A robot arm turns on a ball bearing whose inner ring, 60 mm bore, 66.3 mm outside and 10 mm wide, is gripped between a lower and an upper disc; fixed parts begin at 73 mm diameter. From the axis, with x rearward, three M3 screws at 27 mm radius (0°, 120°, 240°) draw the discs together, and nobody can hold a loose nut under the lower one. A hub inside the bearing has 3 mm pegs at the same radius at ±60° and a 15.4 mm cable tube at x −19.5. Below, a servo horn has a 6 mm bore and four M2 threads on a 14 mm circle; above, the arm's foot has M3 threads at (−1, ±15) and (14, ±11). The arm tilts the pair with up to 4.4 N m and the servo turns it with 1.2 N m; 80 discs a year.

I make the upper and lower disc the same part, with every hole that either one needs. That gives one drawing and one laser program, and no mix-up at assembly.

The diameter is 65 mm: it overlaps the inner ring by 2.5 mm all round, stays within that ring's outside, and runs 4 mm clear of the fixed parts. Under the tilting moment the worst of the three screws pulls with 4.4 / (1.5 × 0.027) = 109 N. The 4.2 mm holes at those screws take self-clinching nuts in the lower disc, pressed into the sheet from below, between flat, parallel faces, before assembly; in the upper disc they are plain clearance holes. Pressing a nut home takes several kilonewtons, more than an M3 screw can pull, and a nut that is not home would spin.

Aluminium 5052 sheet of 1.5 mm is thick enough for the nuts' 0.9 mm shanks. The cable tube's hole is 15.7 mm and leaves 5 mm to the rim and 3.4 mm to the nearest horn screw. Pegs and foot screws get 3.4 mm, horn screws 2.4 mm. Tumbling takes off the burrs.

CAD program (FreeCAD, mm):

```python
"""Turning disc."""

import math
import FreeCAD as App
import Part
from FreeCAD import Vector

M3_CLEAR = 3.4
M2_CLEAR = 2.4
FIT = 0.3
SHEET_T = 1.5
DISC_D = 65
DISC_BOLT_R = 27
CHIMNEY_X = -19.5
CHIMNEY_D = 15.4
HUB_PEG_ANGLE = 60
CLINCH_HOLE = 4.2
HORN_PCD = 14
SPLINE_D = 6
SEAT_SCREWS = ((-1, -15), (-1, 15), (14, -11), (14, 11))
SIDES = (-1, 1)


def polar(radius, degrees):
    return Vector(radius * math.cos(math.radians(degrees)), radius * math.sin(math.radians(degrees)), 0)


def horn_seats():
    return [polar(HORN_PCD / 2, 90 * k) for k in range(4)]


DISC_BOLTS = [polar(DISC_BOLT_R, 120 * k) for k in range(3)]
HUB_PEGS = [polar(DISC_BOLT_R, side * HUB_PEG_ANGLE) for side in SIDES]
SEAT_FEET = [Vector(x, y, 0) for x, y in SEAT_SCREWS]


def pierce(sheet, seats, d):
    """Holes through a flat sheet, under these seats."""
    return sheet.cut([Part.makeCylinder(d / 2, SHEET_T, s) for s in seats])


disc = Part.makeCylinder(DISC_D / 2, SHEET_T)
disc = pierce(disc, DISC_BOLTS, CLINCH_HOLE)
disc = pierce(disc, SEAT_FEET + HUB_PEGS, M3_CLEAR)
disc = pierce(disc, horn_seats(), M2_CLEAR)
disc = pierce(disc, [Vector(0, 0, 0)], SPLINE_D)
disc = pierce(disc, [Vector(CHIMNEY_X, 0, 0)], CHIMNEY_D + FIT)

result = disc
Part.show(result)
```
